A battery box on a stair climber's mast needs a bottom. Two batteries stand in it, one on the other, 7.4 kg together; allow three times their weight for rough handling.

From the box's back plane and its middle:
- The bay that holds the batteries is 158 mm wide outside, and its side walls reach 96 mm from the back.
- Each battery is 151 mm wide and 95 mm deep.
- A removable cover stands on the floor's rim. It is 160.8 mm wide outside and ends 123 mm from the back, with both outer corners cut off by 21 mm at 45 degrees.
- A retaining strap, 3 mm thick, has a tab 20 mm wide that must be held at its foot, centred 101.7 mm from the back.
- Rain and road dirt from below. 300 a year.

The floor has to carry about 220 N in a hard knock, close the box and hold the strap's foot. A flat laser-cut plate does all three without a bend.

I take 1.2 mm DC01, which welds to the thin sheet of the bay. That is enough because a battery is nearly as wide as the bay: its weight reaches the plate close to the side walls, not in the middle of a 158 mm span.

The outline is the cover's own, 160.8 mm wide and 123 mm deep with the same cut corners. The cover therefore has a rim to stand on and no edge sticks out to catch. A slot of 21 × 4.4 mm takes the strap's tab, so the strap hooks in below and needs a fastener only at its upper end.

The model, in OpenSCAD:

```openscad
// Box floor. The box's back plane is at y = -78, its middle at x = 0; the batteries stand on z = 0.

$fn = 96;

SQ30 = [30, 30, 2];
SHEET = 2;
BOX_T = 1.2;
COVER_PLAY = 0.2;
MAST_FRONT = -110;
GUIDE_Y = MAST_FRONT + SHEET + SQ30[1] / 2;
BAY_BACK = GUIDE_Y + SQ30[1] / 2;
BAY_HALF = 79;
BOX_REAR = 45;
BOX_CORNER = 21;
BATTERY = [151, 95, 98];  // 12 V 12 Ah block, lying with its terminals to the rear
FOAM_ROOM = 4;
STRAP = [30, 3];
BATTERY_FACE = BAY_BACK + BOX_T + BATTERY[1];
SHELF_FACE = BATTERY_FACE + FOAM_ROOM;
BOX_HALF = BAY_HALF + COVER_PLAY + BOX_T;

eps = 0.01;

side = [
    [BOX_HALF, BAY_BACK],
    [BOX_HALF, BOX_REAR - BOX_CORNER],
    [BOX_HALF - BOX_CORNER, BOX_REAR]
];

module box_floor() {
    difference() {
        translate([0, 0, -BOX_T])
            linear_extrude(height = BOX_T)
                polygon(concat(side, [for (i = [len(side) - 1 : -1 : 0]) [-side[i][0], side[i][1]]]));
        translate([0, SHELF_FACE + STRAP[1] / 2, -BOX_T / 2])
            cube([STRAP[0] - 9, STRAP[1] + 1.4, BOX_T + 2 * eps], center = true);  // takes the strap's tab
    }
}

box_floor();
```
